The brake in a robot joint has a slipping stage. A loose steel star, 2.8 thick, is squeezed between two of these pieces on the motor shaft. Disc springs of Ø51.5 push on the lower one with their outer rim, and a circlip holds the upper one.

The shaft is Ø34.96 with two opposite flats, 32.4 across. The pieces have to turn with it and still slide along it under the springs' force. That is 540 N at most, and the pair passes up to 4.5 N m when it slips. A brake pin rises next to the star, and its head comes within 27.2 mm of the axis.

No oil or grease gets in, and the friction has to stay steady over years of standing still. Each arm has six, so 6,000 a year.

Dry steel on steel would gall, and it could rust together while it stands. Phosphor bronze against the steel star does neither, and its friction is fairly steady; 0.15 to 0.2 is an estimate to be tested.

The outline is flat, so it is laser cut from 1.5 mm sheet. The outside is Ø52: it covers the whole rim of the Ø51.5 springs, which keep their full lever, and stays 1.2 mm clear of the pin's head.

The bore is Ø35.2 with two straight sides, 32.55 apart. They drive the disc on the shaft's flats, and 0.15 of play lets it slide as the springs follow wear. Since both discs turn with the shaft, all rubbing is against the star, on two faces, and none on springs or circlip. Each disc passes half the torque, 2.25 N m. Both are alike and fit either way up.

CAD program (FreeCAD, mm):

```python
"""Friction disc large. Slides along the shaft's two flats, and turns with them. It covers the rim of the disc springs, which so keep their whole lever and travel"""

import FreeCAD as App
import Part
from FreeCAD import Vector


class ARM:
    """Shaft line, brake, encoders and board, shared by two module sizes. Heights count from the rear plate"""
    bearing = ("6907", 35, 55, 10)  # number, bore, outside, width
    end = 32  # under the wave generator and the encoder ring
    star = (48, 60, 5, 2.8, 7)  # root and tip diameter, height, thickness, width of a lug
    disc = 1.5  # thickness of the bronze friction discs
    washers = (51.5, 35.5, 0.6, 1.5)  # disc springs: outside, bore, thickness, free height


def brake_flat(s):
    """From the axis to the two flats that drive the friction discs."""
    return s.end / 2 + 0.2


s = ARM

width = 2 * brake_flat(s) + 0.15
bore = Part.makeCylinder(s.bearing[1] / 2 + 0.1, s.disc)
bore = bore.common(Part.makeBox(width, s.star[0], s.disc, Vector(-width / 2, -s.star[0] / 2, 0)))
disc = Part.makeCylinder(s.washers[0] / 2 + 0.25, s.disc).cut(bore)

result = disc
Part.show(result)
```
